The push handle of our cabinet stands in two sockets near the front and overhangs to the rear. When someone leans on it, each socket tries to tear out of the aluminium top plate. Design the part that carries this moment from the socket back into the plate.

Datum: the socket's axis, at the plate's top face. The socket is a welded aluminium tube, 42 mm across and 68 mm high. The plate is 4.76 mm thick and runs on to 468 mm behind the axis. A plastic deck covers everything 73 mm above the plate. The load is 200 N downward per socket, acting 495 mm behind the axis. There is one part per socket, 240 a year.

At the back of the socket, 21 mm from its axis, the moment is 200 N × 474 mm = 95 N·m. A flat plate on edge carries that with little material, and a laser cuts it from the same 4.76 mm 5052 sheet as the top plate, so the two weld well.

It is 62 mm high at the socket, under the deck and just short of the socket's top. There the stress is 95,000 / (4.76 × 62²/6) = 31 MPa. It tapers to 14 mm at its tail, 455 mm behind the axis. If the plate pushed back only at the tail, the worst section would lie about 70% along and reach 45 MPa. That is still below the 65 MPa of annealed 5052, which is what a weld leaves.

The long foot spreads the load over nearly the whole plate. The tail's upper corner has R8.

The model, in build123d:

```python
"""Rail rib. Takes the moment of the overhanging rail from its socket back over the top plate: 400 N on the rail gives 31 MPa at the back of the socket.

The origin is on the plate's top face, 215 mm behind the socket's axis; y runs to the rear and z up.
"""

from build123d import *

PLATE = 4.76
RAIL_Y = -215
SOCKET_D = 42
RIB_H, RIB_TAIL, RIB_END = 62, 14, 240


def rounded(corners):
    """A closed outline through corners (x, y) or (x, y, radius)."""
    with BuildSketch() as outline:
        with BuildLine():
            Polyline([corner[:2] for corner in corners], close=True)
        make_face()
        for x, y, *radius in corners:
            if radius and radius[0] > 0:
                fillet(outline.vertices().sort_by_distance((x, y, 0))[0], radius[0])
    face = outline.face()
    return face if face.normal_at().Z > 0 else -face


root = RAIL_Y + SOCKET_D / 2
with BuildPart() as rib:
    with BuildSketch(Plane.YZ.offset(-PLATE / 2)):
        add(rounded([(root, 0), (RIB_END, 0), (RIB_END, RIB_TAIL, 8), (root, RIB_H)]))
    extrude(amount=PLATE)

result = rib.part
```
